Design the seat cushion of a mobility scooter, for riders up to 120 kg who sit for an hour or more and slide on from the side.

It lies in a plastic pan. Datum: the seat post's axis, at the height of the steel seat plate. The pan is about 413 mm wide inside. Its floor is 36 mm up at the front edge, 204 mm ahead, falls to 5 mm at 40 mm behind, then rises. A well in the floor, 128 mm wide, runs from 85 mm ahead to 41 mm behind; its bottom is 4 mm up. Ribs about 3 to 4 mm thick stand on the floor: across at 135 and 40 mm ahead and 55 mm behind, up to 44, 32 and 28 mm high; lengthwise at ±80 and ±191 mm, up to 48 and 40 mm, but the outer ones rise to 83 mm from 95 mm behind. Bolt heads at ±50 mm, 63 mm ahead and 29 mm behind, reach 7 mm up. The backrest pivots 161 mm behind.

Showers happen. 12,000 a year.

A long sit asks for depth, and showers for a closed surface. I mould the cushion in polyurethane foam with its own skin, so there is no cover to sew or to soak.

It is 408 mm wide, which leaves a little play in the pan, and 394 mm long. The front 59 mm stand out past the pan's edge with no floor under them. That spares the thighs a hard edge, but whether the foam bears a rider who perches there is to be tested. Near the middle it is about 88 mm thick, and still some 66 mm over the front cross rib. Over the inner lengthwise ribs it thins to about 45 mm toward the back; whether the rider feels them is to be tested.

The top falls 8 mm in 100 toward the back, which keeps the rider from sliding forward. Along each side it rises by up to about 26 mm to steady the hips. This bolster fades toward the back and is rounded, so one can still slide across it.

The underside follows the pan's floor but bridges the well, over a gap of up to 16 mm; whether the rider feels that is to be tested too. Slots with 1.5 mm of play take the ribs and stop the cushion from shifting, and pockets clear the rear bolt heads; the front ones stay down in the well. Two shallow grooves run along the top.

The part in FreeCAD (millimetres):

```python
"""Cushion. x runs across, y toward the rear and z up; the brief's datum lies at (0, 695, 440)."""

import FreeCAD as App
import Part
from FreeCAD import Vector
from math import cos, pi, radians, sin, tan

SIDES = (1, -1)  # the rider's left, then right
SEAT_Z = 440
SEAT_BOLTS = [(s * 50, y) for y in (632, 724) for s in SIDES]
PAN_FLOOR = [(420, 481), (750, 438, 120), (892, 492, 60), (907, 580)]  # its lower face, drawn on past the pan's front edge at y = 491
CUSHION_HALF, CUSHION_Y, CUSHION_WAIST, SEAT_SEAM_X = 204, (432, 826), 508, 115
PAN_T = 4
STOP_RIB_X = 191
STOP_TOP = 524


def oval(half, y0, y1, n, lift, count=48):
    """A closed curve between an ellipse (n = 2) and a rectangle; lift(x, y) gives its height."""
    points = []
    for k in range(count):
        turn = 2 * pi * k / count
        u, v = cos(turn + 0.09 * sin(4 * turn)), sin(turn + 0.09 * sin(4 * turn))
        reach = (abs(u) ** n + abs(v) ** n) ** (-1 / n)
        x, y = half * u * reach, (y0 + y1) / 2 + (y1 - y0) / 2 * v * reach
        points.append(Vector(x, y, lift(x, y)))
    curve = Part.BSplineCurve()
    curve.interpolate(Points=points, PeriodicFlag=True, Parameters=[float(k) for k in range(count + 1)])
    return Part.Wire([curve.toShape()])


def skin(wires):
    """The smooth side faces through closed curves, without end caps."""
    return Part.makeLoft(wires, False, False, False, 8).Faces


def above_floor(wall):
    points = [p[:2] for p in PAN_FLOOR] + [(PAN_FLOOR[-1][0], 700), (420, 700)]
    outline = Part.makePolygon([Vector(-300, y, z) for y, z in points + points[:1]])
    space = Part.Face(outline).makeOffset2D(-wall).extrude(Vector(600, 0, 0))
    for y, z, r in PAN_FLOOR[1:3]:
        corner = Vector(0, y, z)
        edge = min(space.Edges, key=lambda e: e.CenterOfMass.distanceToPoint(corner))
        space = space.makeFillet(r - wall, [edge])
    return space


def pan_ribs(play=0):
    """They stiffen the floor under the cushion."""
    def rib(x0, x1, y0, y1, top):
        a, b = (x1 - x0) / 2 + play, (y1 - y0) / 2 + play
        height = top + play - (SEAT_Z - 1)
        draft = height * tan(radians(0.6))
        # a wedge narrows along its own y, so it is stood upright
        wedge = Part.makeWedge(-a, 0, -b, draft - b, draft - a, a, height, b, b - draft, a - draft)
        wedge.Placement = App.Placement(
            Vector((x0 + x1) / 2, (y0 + y1) / 2, SEAT_Z - 1), App.Rotation(Vector(1, 0, 0), 90)
        )
        return wedge

    ribs = []
    for y, top in ((560, 484), (655, 472), (750, 468)):
        ribs.append(rib(-STOP_RIB_X, STOP_RIB_X, y - 1.6, y + 1.6, top))
    for s in SIDES:
        for x, front, top in ((80, 505, 488), (STOP_RIB_X, 559, 480)):
            ribs.append(rib(s * x - 1.8, s * x + 1.8, front, 830, top))
        ribs.append(rib(s * STOP_RIB_X - 2.3, s * STOP_RIB_X + 2.3, 790, 837, STOP_TOP - 1))
    return ribs


ease = lambda t: max(0, min(t, 1)) ** 2 * (3 - 2 * max(0, min(t, 1)))
low = lambda x, y: 486 - (y - 420) * 0.125
top = lambda x, y: 562 - (y - 432) * 0.08 + 28 * ease((abs(x) - 105) / 75) * ease((y - 415) / 105) * (1 - 0.9 * ease((y - 530) / 300))
ring = lambda by, lift: oval(CUSHION_HALF - by, CUSHION_Y[0] + by, CUSHION_Y[1] - by, 5, lift)
wall = [ring(30, lambda x, y: 412), ring(14, lambda x, y: low(x, y) - 8), ring(3, lambda x, y: low(x, y) + 10), ring(0, lambda x, y: CUSHION_WAIST),
        ring(2.5, lambda x, y: (CUSHION_WAIST + 2 * top(x, y)) / 3 - 6), ring(7, lambda x, y: top(x, y) - 10), ring(14, lambda x, y: top(x, y) - 7)]
seam = [(441, 5), (449, 6), (457, 2.6), (470, 0), *[(y, 0) for y in range(500, 790, 40)], (801, 2.6), (809, 6), (817, 5)]
dome = [wall[-1], ring(19, lambda x, y: top(x, y) - 3.5), *[ring(by, top) for by in (32, 52, 75, 100, 125)]]

shell = Part.makeCompound([*skin(wall), *skin(dome), Part.Face(wall[0]), Part.Face(dome[-1])])
shell.sewShape()
cushion = Part.Solid(shell.Shells[0])
if not cushion.isValid():
    cushion.fix(1e-7, 1e-7, 1e-7)

seam_curve = Part.BSplineCurve()
seam_curve.interpolate([Vector(SEAT_SEAM_X, y, top(SEAT_SEAM_X, y) + 1 - drop) for y, drop in seam])
seam_path = seam_curve.toShape()
start = seam_path.FirstParameter
profile = Part.makeCircle(6 / 2, seam_path.valueAt(start), seam_path.tangentAt(start))
groove = Part.Wire([seam_path]).makePipeShell([Part.Wire([profile])], True, False)
bolt_heads = [Part.makeCone(15 / 2, 14 / 2, 9, Vector(x, y, SEAT_Z)) for x, y in SEAT_BOLTS]

result = (
    cushion
    .cut(groove)
    .cut(groove.mirror(Vector(0, 0, 0), Vector(1, 0, 0)))
    .common(above_floor(PAN_T))
    .cut(pan_ribs(1.5))
    .cut(bolt_heads)
)
unify = Part.ShapeUpgrade.UnifySameDomain(result)
unify.build()
result = unify.shape()
Part.show(result)
```
